- Three of these reach out from a steel beam and carry an armrest's lid.
- Datum: the beam's middle, at its underside; distances run outward.
- Beam: 40 wide, 80 high, mild steel.
- Lid: underside at 99, from 23 inboard to 125 outboard.
- At the two front places, 68 apart, the piece also holds a steel tube, 28 diameter, with its axis 57 outboard and 82.5 high. The tube is lowered in from above.
- The tube carries a hand grip that takes 500 N, 265 ahead of the front place: 2.4 kN down there, 1.9 kN up at the second.
- The armrest takes 500 N, of which half may land on one piece's outer end.
- A plastic tub encloses it down to −55.
- 240 a year, all alike.

Everything happens in one plane, so a flat plate is enough: 4 mm S235, laser-cut and welded to the beam. It hooks over the beam's top as well as its side, which locates it in the jig and gives two seams.

The tube's pull governs the root. 2.45 kN × 37 mm = 91 N m acts on a section 57 deep: 4 × 57² / 6 = 2,170 mm³, so 42 MPa.

The tube needs a seat that is open upward, 28.2 wide with a round bottom; welds hold the tube against the upward pull at the second place. That leaves a narrow neck beneath, 15.8 mm at its thinnest. With 250 N on the outer end, 51 mm away, the neck sees about 77 MPa. The lower edge therefore rises outward only from beyond the beam's side, where the neck can spare it.

The third place has no tube but the same seat, so one shape serves all.

The model, in CadQuery:

```python
"""Armrest bearer. Origin: 236 inboard of the beam's middle, at its underside; x runs outward, and z up."""

import cadquery as cq

LEG_X = 206
EYE_ZS = (12, 48)
LINK_MID = sum(EYE_ZS) / 2
BEAM_X = LEG_X + LINK_MID
BEAM = (40, 80, 3)
ARM_X = 293
TUB_ZS = (-58, 102)
LID_XS = (213, 361)
LID_T = 3
NOSE_LUG_T = 5
SLEEVE_D = 28
BEARER_T = 4
GRIP_Z = BEAM[1] + NOSE_LUG_T / 2


def make_armrest_bearer():  # it reaches out from the side beam under the lid, and cradles the grip's sleeve
    (inner, outer), side, top = (LID_XS[0] + 5, LID_XS[1] - 5), BEAM_X + BEAM[0] / 2, TUB_ZS[1] - LID_T
    bearer = (
        cq.Workplane("XZ")
        .polyline([(inner, BEAM[1]), (side, BEAM[1]), (side, 42), (ARM_X - 8, 42), (outer, top - 12), (outer, top), (inner, top)])
        .close()
        .extrude(BEARER_T / 2, both=True)
    )
    for x, z, r in ((ARM_X - 8, 42, 20), (outer, top - 12, 4), (outer, top, 3), (inner, top, 3)):
        bearer = bearer.edges(cq.selectors.NearestToPointSelector((x, 0, z))).fillet(r)

    width = SLEEVE_D + 0.2
    cradle = (
        cq.Workplane("XZ")
        .center(ARM_X, (GRIP_Z + top + 10) / 2)
        .slot2D(top + 10 - GRIP_Z + width, width, 90)
        .extrude(BEARER_T, both=True)
    )
    return bearer.cut(cradle)


result = make_armrest_bearer()
```
